We need the upper half of the clamp that holds a quadcopter's four arms and two side booms. They lie on a lower plate, and this part closes down on them.

From the aircraft's centre (x left, y aft, mm), the arms run at 45° and are 19 wide. Each has an M3 bolt at 34 from the centre and a 4 mm dowel at 10 that stands up through this part. Boom bolts, M3, are at (±25, 0) and (±36, 0). M3 studs for the deck pillars rise at (±13, ±41).

Four M3 screws come up at (±15.25, ±15.25) and carry the electronics above. They must stay tight when the boards are taken off.

Circuit boards stand in front of y -50 and behind y 48, and lead ducts start 61 out along each arm. Full thrust presses each arm's seat inward with 640 N. Yearly need: 6,000.

The boards in front and behind leave 98 mm, so the plate runs from y -47 to 47. It is routed from 4 mm phenolic laminate. The inward push gives 640 / (15.9 x 4) = 10 MPa beside an arm's bolt.

Lobes reach 50 mm out along the arms, which puts 16 mm of clamp beyond each bolt and still stops short of the ducts. Shorter lobes cover the booms.

The four stack holes are 4.2 mm, to take M3 press nuts. The screws tighten against these nuts, so the frame stays clamped when the boards come off. Dowel holes are 4.1 mm, a free fit, since the dowels are fixed below and the plate must drop over all four. Arm bolts get close 3.1 mm holes, and the others 3.2 mm. A 0.5 mm chamfer breaks the upper edge, over which the motor leads pass.

The model, in build123d:

```python
"""Clamp plate."""

import math
from build123d import *

PLATE_T = 4
M3_HOLE = 3.2
FITTED_HOLE = 3.1  # for the arms' M3 bolts
CLAMP_EDGE = 0.5
ARM_W = 19
ARM_FORK_W = 4.1
DOWEL_R = 10
ARM_BOLT_R = 34
BODY_W = 36
ARM_LOBE_R, BOOM_LOBE_X, BOOM_LOBE_W, LOBE_FILLET, CLAMP_END = 50, 42, 12, 6, 47
STANDOFF_X = 13
MID_STANDOFF_Y = 41
BOOM_BOLT_XS = (25, 36)
STACK_PITCH = 30.5
PRESS_SEAT = 4.2


def turned(x, y, angle):
    c, s = math.cos(math.radians(angle)), math.sin(math.radians(angle))
    return x * c - y * s, x * s + y * c


def both(x, y):
    return [(-x, y), (x, y)]


def four(x, y, about=0):
    return both(x, about - y) + both(x, about + y)


def outline(corners):
    """A face through corners (x, y, radius)."""
    with BuildSketch() as sketch:
        with BuildLine():
            Polyline(*[c[:2] for c in corners], close=True)
        make_face()
        for x, y, radius in corners:
            if radius:
                fillet(sketch.vertices().sort_by_distance((x, y, 0))[0], radius)
    return sketch.sketch


STACK_HOLES = four(STACK_PITCH / 2, STACK_PITCH / 2)
FRAME_BOLTS = four(*turned(ARM_BOLT_R, 0, 45))
DOWELS = four(*turned(DOWEL_R, 0, 45))
BOOM_SCREWS = [p for x in BOOM_BOLT_XS for p in both(x, 0)]
MID_STANDOFFS = four(STANDOFF_X, MID_STANDOFF_Y)


def centre_plan(front, *tail):
    """The body from its front end to the corners of its tail, with a lobe for each arm and each boom."""
    slant = ARM_W / math.sqrt(2)
    lobes = [(BOOM_LOBE_X, BOOM_LOBE_W / 2, 5), (BOOM_LOBE_W / 2 + slant, BOOM_LOBE_W / 2, LOBE_FILLET), (*turned(ARM_LOBE_R, -ARM_W / 2, 45), 4),
             (*turned(ARM_LOBE_R, ARM_W / 2, 45), 4), (BODY_W / 2, BODY_W / 2 + slant, 4)]
    side = [(BODY_W / 2, front, 4), *[(x, -y, r) for x, y, r in lobes[::-1]], *lobes, *tail]
    return outline(side + [(-x, y, r) for x, y, r in side[::-1]])


with BuildPart() as plate:
    extrude(centre_plan(-CLAMP_END, (BODY_W / 2, CLAMP_END, 4)), amount=PLATE_T)
    chamfer(plate.edges().group_by(Axis.Z)[-1], CLAMP_EDGE)
    with Locations(*MID_STANDOFFS, *BOOM_SCREWS):
        Hole(M3_HOLE / 2)
    with Locations(*STACK_HOLES):
        Hole(PRESS_SEAT / 2)
    with Locations(*FRAME_BOLTS):
        Hole(FITTED_HOLE / 2)
    with Locations(*DOWELS):
        Hole(ARM_FORK_W / 2)

result = plate.part
```
